Sampler arm, front end: it needs a closure that keeps drips out of the belt drive and looks finished from the user's side. White, 200 a year.

Datum: the arm's axis at the tube's front edge; x right, z up, depth measured into the tube.
- Square tube, 32 outside, wall 1.5
- Idler pulley: its flanges come within 4.45 of the edge, above z 2.9
- Idler's block: x -4 to 10.5, below z 2, from 7.5 deep
- A plate lies along the right wall, from 4.5 deep
- The left wall has a slot from z -5 to 3, starting 10.5 deep
- Screw only from the left; nothing may stand out from that wall, because the probe's slider moves along it

No load but a knock by hand.

The belt's idler leaves only 4.45 mm behind the tube's edge, so the plug that centres the cap is 4 deep and 28.8 square, with 0.1 of play a side. That is too shallow for a cross screw.

One corner is free, though: lower left, beside the idler's block and under the pulley. There I let a lug run 8 deep. It ends at x -5, 1 mm from the block, and at z 1, below the pulley's flange. It also stops 2.5 short of the slot. An M2 thread goes into its side, halfway along, for a countersunk screw that lies flush in the tube's wall.

The face is 2 mm thick and repeats the tube's 32 mm square with 1.5 mm corners. The piece is milled from 6061, plug and lug first, then the face, and powder coated white. Plug, lug and thread are masked for that: a coat of 0.06 to 0.08 would leave the plug only 0.02 to 0.04 of play a side, and would clog the M2 thread.

The part in CadQuery (millimetres):

```python
"""Arm cap. Origin: on the arm's axis, 379 behind the tube's front edge; x right, y to the rear, z up."""

import cadquery as cq

PITCH = {2: 0.4, 2.5: 0.45, 3: 0.5, 4: 0.7, 5: 0.8, 6: 1, 8: 1.25}  # ISO metric coarse
TUBE_WALL = 1.5
CAP = 2
ARM_SIDE = 32
ARM_TIP = -379
ARM_IN = ARM_SIDE / 2 - TUBE_WALL
ARM_CAP_SCREW = (-375, -6.5)


def tap(body, plane, point, size, deep):
    """A blind tapped hole along the plane's normal, drilled three pitches deeper."""
    start = plane.center(*point)
    thread = start.circle(size / 2).extrude(deep)
    drilled = start.circle((size - PITCH[size]) / 2).extrude(deep + 3 * PITCH[size])
    return body.cut(thread).cut(drilled)


def window(u, v, radius, long):
    """A rounded block between two u = x and two v = z; it extrudes from the arm's tip toward the front."""
    return (
        cq.Workplane("XZ", origin=(0, ARM_TIP, 0))
        .center(sum(u) / 2, sum(v) / 2)
        .rect(u[1] - u[0], v[1] - v[0])
        .extrude(long)
        .edges("|Y")
        .fillet(radius)
    )


plug = ARM_IN - 0.1
side = (-ARM_SIDE / 2, ARM_SIDE / 2)
cap = window(side, side, TUBE_WALL, CAP)
cap = cap.union(window((-plug, plug), (-plug, plug), 2, -4))
cap = cap.union(window((-plug, -5), (-plug, 1), 2, -8))  # a flush screw holds this lug
cap = tap(cap, cq.Workplane("YZ", origin=(-plug, 0, 0)), ARM_CAP_SCREW, 2, 5.5)

result = cap
```
